- Closes the underside of a sealed micro servo that runs in mud and water. 30,000 a year.
- Datum: centre of the underside, x toward the output end, z up.
- Middle case: outline 22.5 x 12.5, corners R1.5, lower face at z 4.5. Its bay, y ±5.05 and x -1 to 10.05, must be centred on this part. Posts of R1.5 round the two screws at the output end fill the bay's corners from x 8.15.
- Joint gasket: 0.5 wide, 0.7 high, to be squeezed to 0.5.
- Four 1.4 mm screws at x ±9.65, y ±4.65. Heads 2.5 x 0.6 bear at z 0.85, each on an O-ring of 0.4 cord; none may protrude.
- Motor: can 8 (along x) x 10, at x -5.9, down to z 1.9. Its tail, 4 across, and two tags at x -3.0, y ±2.2 reach down to z 1.1.
- Circuit board, underside z 6.6, edges y ±4.9: press it up under ledges at x 1.0 and 7.8. Parts hang 1.3 below it from x 1.8 to 7.0.
- Lead at x 9.4 in a rubber neck 1.9 x 3.8, z 2.8 to 3.6, barb 0.6 below. It turns toward +x and stays above z 0.

The cover has to seal, centre the middle case and clamp a board, all in one piece at 30,000 a year, so I mould it in PA6-GF30 with a 1 mm floor and 0.5 degrees of draft.

A lip of 21.3 x 11.3 mm rises 0.5 mm above the gasket's ledge. The gasket stretches round it, and its top is the hard stop that sets the squeeze at 29 per cent. Under each screw head a gland 0.31 mm deep squeezes the O-ring by 22 per cent.

Two fences stand inside the bay with 0.08 mm of play each side. They end at z 6.64, so closing the case crushes them 0.04 mm against the board and leaves no rattle. Between x 1.6 and 7.2 they drop to z 5.2 for the parts under the board.

The lead's slot is 1.7 x 3.6 mm, 0.1 mm tighter all round than the rubber. Outside it, a notch 2.2 mm high widens from 4.5 to 6 mm, which lets the lead bend away within the underside.

CAD program (CadQuery, mm):

```python
"""Bottom cover."""

import math
import cadquery as cq

case_l, case_w, corner_r = 22.5, 12.5, 1.5
draft = 0.5
blend = 0.2
gasket_gap, gasket_w = 0.5, 0.6  # the lip inside each gasket is the hard stop of its joint
bottom_top = 4.0
middle_z = bottom_top + gasket_gap
screw_dx, screw_dy = 19.3, 9.3
recess_r, recess_h = 2.05, 0.85
screw_hole = 1.5
post_d = 3.0
channel_w = 1.2
screw_gland_d = 2.2
screw_gland_h = 0.31
screw_spots = [(sx * screw_dx / 2, sy * screw_dy / 2) for sx in (-1, 1) for sy in (-1, 1)]
notch_x, notch_w, notch_h, notch_mouth, cheek_x = 8.2, 4.5, 2.2, 6.0, 9.3
dimple_d, dimple_depth, pip_d, pip_h = 1.8, 0.2, 0.7, 0.15
floor_t, tray_l, tray_w = 1.0, 20.5, 10.3
rib_t, rib_h, rib_xs = 0.7, 0.5, (1.6, 4.8)
fence_t, fence_x0, fence_x1, fence_crush = 0.85, -0.85, 8.05, 0.04  # locate the middle case, and clamp the board against its ledges
relief_x0, relief_x1, relief_h = 1.6, 7.2, 1.4  # room for the parts under the board
deck_t = 0.8
bay_w = 10.1
well_z = 13.9  # the floor of the gear room
play, lead_in = 0.05, 0.15
module = 0.3
motor_pinion_teeth = 7
bottom_wheel_teeth = 27
bottom_pinion_teeth = 7
centre_wheel_teeth = 33
output_x = 5.2
pin_x = output_x - module * (bottom_pinion_teeth + centre_wheel_teeth) / 2
motor_x = pin_x - module * (motor_pinion_teeth + bottom_wheel_teeth) / 2
lower_w = 2.5
lower_z = well_z - lower_w
motor_d = 10.0
motor_flats = 8.0
motor_gap = 0.1
tail_d = 4.0
pot_h = 2.4
pot_z = lower_z - deck_t
pot_foot_h = 0.6
pot_foot_gap = 0.2
board_t = 0.8
board_z = pot_z - pot_h - pot_foot_h - pot_foot_gap - board_t
wire_d = 0.9
wire_pitch = 0.95
lead_x = 9.4
grommet_z = 2.8
grommet_wall = 0.5
grommet_squeeze = 0.1
grommet_neck = 0.8


def level(z, x=0.0):
    """The level plane at height z, with its origin at x."""
    return cq.Workplane("XY", origin=(x, 0, z))


def rounded_rect(length, width, r):
    return cq.Sketch().rect(length, width).vertices().fillet(r)


def corner_fill(r, spots):
    """Round posts about the screws, each filled out to its corner of the case."""
    reach = 2 * case_w
    centres = [(x + math.copysign(reach / 4 - r, x), y + math.copysign(reach / 4 - r, y)) for x, y in spots]
    return cq.Sketch().push(centres).rect(reach / 2, reach / 2).reset().vertices().fillet(r)


def motor_outline(gap=0.0):
    return cq.Sketch().circle(motor_d / 2 + gap).rect(motor_flats + 2 * gap, 2 * motor_d, mode="i")


def screw_channels():
    """Slots that open the two screw holes at the motor end to the motor's pocket, where no wall fits between them."""
    length = post_d / 2 + channel_w
    channels = cq.Sketch()
    for x, y in screw_spots[:2]:
        way = math.atan2(-y, motor_x - x)
        centre = (x + length / 2 * math.cos(way), y + length / 2 * math.sin(way))
        channels = channels.push([centre]).rect(length, channel_w, math.degrees(way))
    return channels.reset()


cover = (
    level(bottom_top)
    .placeSketch(rounded_rect(case_l, case_w, corner_r))
    .extrude(-bottom_top, taper=draft)
    .faces("<Z")
    .edges()
    .fillet(blend)
)
# gasket lip
cover = cover.union(
    level(bottom_top)
    .placeSketch(rounded_rect(case_l - 2 * gasket_w, case_w - 2 * gasket_w, corner_r - gasket_w))
    .extrude(gasket_gap)
)

# the tray
tray = (
    level(middle_z)
    .rect(tray_l, tray_w)
    .extrude(floor_t - middle_z, taper=draft)
    .cut(level(middle_z).placeSketch(corner_fill(post_d / 2, screw_spots)).extrude(-middle_z, taper=-draft))
    .union(level(middle_z, motor_x).placeSketch(motor_outline(motor_gap)).extrude(floor_t - middle_z, taper=draft))
    .union(level(middle_z).placeSketch(screw_channels()).extrude(recess_h + floor_t - middle_z))
    .cut(level(0).placeSketch(corner_fill(recess_r + floor_t, screw_spots)).extrude(recess_h + floor_t))
    .cut(
        level(0, notch_x - floor_t).box(
            case_l, notch_w + 2 * floor_t, grommet_z + grommet_neck, centered=(False, True, False)
        )
    )
)
cover = cover.cut(tray)

# floor ribs
ribs = (
    cq.Sketch()
    .push([(x, 0) for x in rib_xs])
    .rect(rib_t, tray_w)
    .reset()
    .push([((motor_x + notch_x - floor_t) / 2, 0)])
    .rect(notch_x - floor_t - motor_x, rib_t)
    .reset()
    .push([(motor_x, 0)])
    .circle(tail_d / 2 + 0.5, mode="s")
    .reset()
)
cover = cover.union(level(floor_t).placeSketch(ribs).extrude(rib_h))

fences = (
    level(floor_t, (fence_x0 + fence_x1) / 2)
    .rarray(1, bay_w - fence_t - 2 * play, 1, 2)
    .rect(fence_x1 - fence_x0, fence_t)
    .extrude(board_z + fence_crush - floor_t, taper=draft)
    .cut(
        level(board_z - relief_h, (relief_x0 + relief_x1) / 2)
        .rect(relief_x1 - relief_x0, case_w)
        .extrude(relief_h + fence_crush, taper=-draft)
    )
    .faces(">Z")
    .edges()
    .chamfer(lead_in)
)
cover = cover.union(fences)

# below the joint the fences run into the wall and the screw posts
root_w = fence_t + gasket_w
root_y = bay_w / 2 - play - fence_t + root_w / 2
cover = cover.union(
    level(floor_t, (fence_x0 + screw_dx / 2) / 2)
    .pushPoints([(0, -root_y), (0, root_y)])
    .rect(screw_dx / 2 - fence_x0, root_w)
    .extrude(middle_z - floor_t, taper=draft)
)

cover = cover.cut(level(0).placeSketch(corner_fill(recess_r, screw_spots)).extrude(recess_h))
cover = cover.cut(level(0, cheek_x).box(case_w, case_w, recess_h, centered=(False, True, False)))
cover = cover.cut(level(recess_h).pushPoints(screw_spots).circle(screw_hole / 2).extrude(middle_z))
cover = cover.cut(level(recess_h).pushPoints(screw_spots).circle(screw_gland_d / 2).extrude(screw_gland_h))

# way out for the lead, which widens toward the end
way_out = (
    level(0, notch_x + case_w / 2)
    .placeSketch(rounded_rect(case_w, notch_w, 0.5))
    .extrude(notch_h)
    .union(
        level(0)
        .polyline(
            [
                (cheek_x, -notch_w / 2),
                (case_l / 2, -notch_mouth / 2),
                (case_l / 2, notch_mouth / 2),
                (cheek_x, notch_w / 2),
            ]
        )
        .close()
        .extrude(notch_h)
    )
)
cover = cover.cut(way_out)

# slot for the grommet's barb
cover = cover.cut(
    level(notch_h, lead_x)
    .placeSketch(rounded_rect(2 * (lead_x - notch_x), notch_w, 0.5))
    .extrude(grommet_z - notch_h)
)
# the grommet's neck: a wall round the three wires of the lead
neck_w = wire_d + 2 * (grommet_wall - grommet_squeeze)
cover = cover.cut(level(grommet_z, lead_x).slot2D(2 * wire_pitch + neck_w, neck_w, 90).extrude(grommet_neck))

cover = cover.cut(level(0).circle(dimple_d / 2).extrude(dimple_depth))
cover = cover.union(level(dimple_depth).circle(pip_d / 2).extrude(-pip_h))

result = cover
```
